This is the pin on which the whole arm of the rover swings, through 90 degrees and slowly.

All positions are from the middle of the joint, along the pin. The arm's link turns on two PTFE-lined bushes of 20 mm bore, from 16 to 37.4 mm on each side. Outside them the pin sits in two bosses, also bored 20 mm, from 37.5 to 55.5 mm. Washers of up to 28 mm across may lie on the bosses' outer faces.

The worst load is a blocked arm with the actuator at its peak: 7.5 kN across the pin, shared by both sides. It has to go in from one side once the link hangs between the bosses, and come out again for service. Rain and grit reach its ends. Three a year.

Each side carries 3.75 kN from the middle of a bush to the middle of a boss, 19.8 mm further out. That bends the pin with 74 N m. On a 20 mm pin with a 10 mm threaded hole it makes about 100 MPa, which stainless 303 carries, and no coating can wear off under the bushes.

The pin is plain bright bar, ground to 19.96 mm: smooth for the PTFE, and with 0.04 mm of play so that it slides in by hand. A head would mean turning it down from thicker bar.

It is 111 mm long, flush with both bosses. Each end has an M10 thread, 20 mm deep, for a screw and washer that keep the pin in place and come off from either side. Chamfers of 1 mm lead it past the bushes' edges.

The model, in FreeCAD:

```python
"""Shoulder pin."""

import FreeCAD as App
import Part
from FreeCAD import Vector

CRADLE_HALF = 25.5
PLATE_T = 12
CHEEK_T = 12
CHEEK_IN = CRADLE_HALF + PLATE_T
PIVOT_END = CHEEK_IN + CHEEK_T + 6


def make_shoulder_pin():
    pin = Part.makeCylinder(19.96 / 2, 2 * PIVOT_END, Vector(0, 0, -PIVOT_END))
    rims = [e for e in pin.Edges if isinstance(e.Curve, Part.Circle)]
    pin = pin.makeChamfer(1, rims)

    # Stepped blind bore with a chamfered mouth in each end
    for side in (-1, 1):
        end = Vector(0, 0, side * PIVOT_END)
        inward = Vector(0, 0, -side)
        pin = pin.cut(Part.makeCylinder(10 / 2, 20, end, inward))
        pin = pin.cut(Part.makeCylinder(8.5 / 2, 24, end, inward))
        pin = pin.cut(Part.makeCone(10 / 2 + 1, 10 / 2, 1, end, inward))

    return pin.removeSplitter()


result = make_shoulder_pin()
Part.show(result)
```
